This link joins a doll's left shoulder to its forearm, 100 a year, and may be 13 mm thick. From the middle of the shoulder hinge, x outward, y rearward, z up: the hinge is a 1.6 mm pin along y in a ball 10.6 mm across with a 5.2 mm slot, and the arm moves from 80° down to 20° up. The elbow is a vertical 1.6 mm screw pin at x 13.7, for a forearm tongue 3 mm thick and 4.1 mm in radius that bends 110° forward. One pair of 0.3 mm cords turns the arm at y 1.1, on 7 mm working diameter, and ends in loops round a 1 x 2.5 mm steel pin pressed in across the groove; another passes over a 9 x 1.2 mm sheave on the shoulder pin at y −0.9 and on to the elbow through a guide eyelet 2.4 mm across and 1.5 mm long. Stalled motors give 41 mN·m at the shoulder and 30 at the elbow.

Two hinges at right angles sit 13.7 mm apart, with cords passing through, so I print the arm as one PA12 piece, about 10 mm thick. It lies flat in the powder bed, so that the layers run along the elbow's cheeks.

At the shoulder a tongue 4.8 mm thick leaves 0.2 mm a side in the ball's slot. Two slits are cut into it. One is 1 mm wide round a 6.7 mm core, which is the cord drum; the other is 1.4 mm wide and holds the sheave. The pin turns freely in a 1.7 mm hole.

The eyelet's seat starts 0.7 mm behind the sheave and lies 0.7 mm above the hinge, so the lower cord stays wrapped on the sheave.

At the elbow a fork leaves 0.2 mm either side of the tongue. The upper cheek has a 1.65 mm hole, the lower a 1.35 mm pilot in which the pin forms its own thread. Printing can't hold the few hundredths between pin and hole, so every pin hole, at shoulder and elbow, is drilled to size afterwards.

CAD program (CadQuery, mm):

```python
"""Left upper arm."""

import math
import cadquery as cq

TENDON = 0.3
SPREAD_X = 17.8
ELBOW_X = 31.5
SPREAD_DRUM = 7
GAP = 0.2
GROOVE = 1
HINGE_FIT = 1.65
HINGE_FREE = 1.7
HINGE_PILOT = 1.35  # in nylon the pin forms its own thread, which locks it
ARM = [(9.8, -5.3, 5.3, -5.3, 5.3, 2), (12.5, -5.5, 5.5, -5.6, 5.6, 2), (20, -5.1, 5.1, -5.2, 5, 2.2), (29, -4.5, 4.5, -4.6, 4.1, 2.3),
       (35, -4.9, 4.9, -5.3, 4.4, 2.3), (40.5, -5.5, 5.5, -6.5, 5, 2.3), (43, -4.9, 4.9, -5.8, 4.4, 2.3), (44.4, -3.4, 3.4, -4.2, 2.8, 2.2)]
SEAM_W = 0.4
SEAM_DEPTH = 0.2
ARM_LINES = (146, 232)
ARM_EYELET, ARM_EYELET_X, ARM_EYELET_Z = (1, 2.4, 1.5), 5.2, 0.7  # from the spread axis: close behind the sheave and raised, so the lower strand wraps it by 85 degrees
SHOULDER_R = 5.3
SOCKET_LIP = 3.4
SPREAD_R, SPREAD_TONGUE, SPREAD_LANE, SPREAD_SLIT = 4.6, 4.8, 1.1, 4.8
SHEAVE = (9, 1.2)
SHEAVE_Y = -0.9
ELBOW_R = 4.1
ELBOW_TONGUE = 3
ANCHOR_HOLE = 0.95
ANCHOR_SINK = 0.4
LOOP_ROOM = 1.8
SPREAD_ANCHOR = (SPREAD_DRUM / 2 - ANCHOR_SINK, 58)


def polar(r, degrees):
    return r * math.cos(math.radians(degrees)), r * math.sin(math.radians(degrees))


def slab(xs, ys, zs):
    """A block between pairs of coordinates."""
    return cq.Workplane("XY", origin=(sum(xs) / 2, sum(ys) / 2, sum(zs) / 2)).box(xs[1] - xs[0], ys[1] - ys[0], zs[1] - zs[0])


def eased(rows, count):
    """Rows at even steps, on curves that pass through the given ones and never overshoot them."""
    steps = [math.hypot(b[0] - a[0], max(abs(v - u) for u, v in zip(a[1:5], b[1:5]))) for a, b in zip(rows, rows[1:])]
    rates = [[(v - u) / h for u, v in zip(a, b)] for a, b, h in zip(rows, rows[1:], steps)]
    slopes = [rates[0], *([2 * p * q / (p + q) if p * q > 0 else 0 for p, q in zip(a, b)] for a, b in zip(rates, rates[1:])), rates[-1]]
    out = []
    for i in range(count):
        s, k = i * sum(steps) / (count - 1), 0
        while k < len(steps) - 1 and s > steps[k]:
            s, k = s - steps[k], k + 1
        t, h = s / steps[k], steps[k]
        out.append([(1 + 2 * t) * (1 - t) ** 2 * a + t * (1 - t) ** 2 * h * p + t * t * (3 - 2 * t) * b + t * t * (t - 1) * h * q
                    for a, b, p, q in zip(rows[k], rows[k + 1], slopes[k], slopes[k + 1])])
    return out


def on_section(row, degrees):
    """A point of the outline between four sides; fullness 2 is an ellipse, 4 a rounded square."""
    (station, u0, u1, v0, v1, fullness), (c, s) = row, polar(1, degrees)
    r = (abs(c) ** fullness + abs(s) ** fullness) ** (-1 / fullness)
    return cq.Vector(station - SPREAD_X, (u0 + u1 + (u1 - u0) * r * c) / 2, (v0 + v1 + (v1 - v0) * r * s) / 2)


def section(row):
    points = [on_section(row, 67.5 + 22.5 * k) for k in range(16)]
    return cq.Wire.assembleEdges([cq.Edge.makeSpline(points, periodic=True, parameters=list(range(17)))])


def skin(rows, count=18):
    """A smooth solid through the rows, along the arm."""
    return cq.Solid.makeLoft([section(row) for row in eased(rows, count)])


def row_at(rows, station):
    fine = eased(rows, 400)
    a, b = next(pair for pair in zip(fine, fine[1:]) if pair[1][0] >= station)
    return [u + (v - u) * (station - a[0]) / (b[0] - a[0]) for u, v in zip(a, b)]


def seam(rows, first, last, degrees, depth=SEAM_DEPTH, count=12):
    """The cutter for a fine groove along a skin, between two stations."""
    wires = []
    for k in range(count + 1):
        station = first + (last - first) * k / count
        row, next_row = row_at(rows, station), row_at(rows, station + 0.01)
        here = on_section(row, degrees)
        up, round_it = on_section(next_row, degrees) - here, on_section(row, degrees + 0.05) - here
        out = round_it.cross(up).normalized()
        side = up.cross(out).normalized() * (SEAM_W / 2)
        wires.append(cq.Wire.makePolygon([here + side * s + out * h for s, h in ((1, -depth), (1, 0.4), (-1, 0.4), (-1, -depth))], close=True))
    return cq.Solid.makeLoft(wires)


def knuckle(plane, origin, radius, first, last, reach):
    """One side of a hinge: its round end, and the sector between two angles that the other side never sweeps."""
    sector = [(0, 0), *(polar(reach, first + (last - first) * k / 4) for k in range(5))]
    return (
        cq.Workplane(plane, origin=origin)
        .circle(radius).extrude(10, both=True)
        .polyline(sector).close().extrude(10, both=True)
    )


def make_left_upper_arm():
    """Tongue with the spread drum and the sheave's slit at the shoulder, fork at the elbow; origin on the spread axis."""
    length, tongue, eyelet_end = ELBOW_X - SPREAD_X, SPREAD_TONGUE / 2, ARM_EYELET_X + ARM_EYELET[2]

    # room for the shoulder's ball beside the tongue
    socket = (
        cq.Workplane("XY").sphere(SHOULDER_R + GAP).rotate((0, 0, 0), (0, 0, 1), 180)
        .union(slab((-10, SOCKET_LIP), (-10, 10), (-10, 10)))
        .cut(slab((-10, 10), (-tongue, tongue), (-10, 10)))
    )

    arm = cq.Workplane(obj=skin(ARM, 24))
    for degrees in ARM_LINES:
        arm = arm.cut(seam(ARM, SPREAD_X + 3, ELBOW_X + 4, degrees))
    arm = (
        arm.intersect(knuckle("XZ", (0, 0, 0), SPREAD_R, -50, 56, 30))
        .intersect(knuckle("XY", (length, 0, 0), ELBOW_R, 52, 214, 30))
        .cut(socket)
    )

    fork = ELBOW_TONGUE / 2 + GAP
    arm = arm.cut(
        cq.Workplane("XY")
        .moveTo(length, 0).circle(ELBOW_R + GAP).extrude(fork, both=True)
        .moveTo(length + 2.4, 0).rect(10, 20).extrude(fork, both=True)
        # the elbow's strands fan out from the eyelet
        .moveTo(eyelet_end + GAP + 2.5, -0.4).rect(5, 4.8).extrude(fork, both=True)
    )

    # two straight slits: behind round the spread drum, in front for the sheave; then the eyelet's seat
    lane = cq.Workplane("XZ", origin=(0, SPREAD_LANE, 0))
    arm = arm.cut(lane.rect(2 * SPREAD_SLIT, 20).circle((SPREAD_DRUM - TENDON) / 2).extrude(GROOVE / 2, both=True))
    sheave_ys = (SHEAVE_Y - SHEAVE[1] / 2 - 0.1, SHEAVE_Y + SHEAVE[1] / 2 + 0.1)
    arm = arm.cut(slab((-10, SPREAD_SLIT), sheave_ys, (-10, 10)))
    arm = arm.cut(
        cq.Workplane("YZ", origin=(ARM_EYELET_X, SHEAVE_Y, ARM_EYELET_Z))
        .circle((ARM_EYELET[1] + 0.1) / 2).extrude(length + ELBOW_R + 1 - ARM_EYELET_X)
    )
    arm = arm.cut(slab((SPREAD_SLIT, ARM_EYELET_X), sheave_ys, (ARM_EYELET_Z - 1.5, ARM_EYELET_Z + 1.5)))

    # the hole for the drum's anchor pin, and room for the loops round it
    x, z = polar(*SPREAD_ANCHOR)
    arm = arm.cut(cq.Workplane("XZ", origin=(x, SPREAD_LANE, z)).circle(LOOP_ROOM / 2).extrude(GROOVE / 2, both=True))
    arm = arm.cut(cq.Workplane("XZ", origin=(x, 0, z)).circle(ANCHOR_HOLE / 2).extrude(tongue, both=True))

    # the spread hinge's hole, with a lead-in at its mouth
    arm = arm.cut(cq.Workplane("XZ").circle(HINGE_FREE / 2).extrude(tongue, both=True))
    arm = arm.cut(cq.Workplane(obj=cq.Solid.makeCone(
        HINGE_FREE / 2 + GAP, HINGE_FREE / 2, GAP, cq.Vector(0, tongue, 0), cq.Vector(0, -1, 0))))

    # the elbow's hinge pin: plain in the near cheek; in the far one a pilot for its thread
    elbow = cq.Workplane("XY", origin=(length, 0, 0))
    arm = arm.cut(elbow.circle(HINGE_FIT / 2).extrude(7))
    arm = arm.cut(cq.Workplane("XY", origin=(length, 0, 0)).circle(HINGE_PILOT / 2).extrude(-7))
    return arm


result = make_left_upper_arm()
```
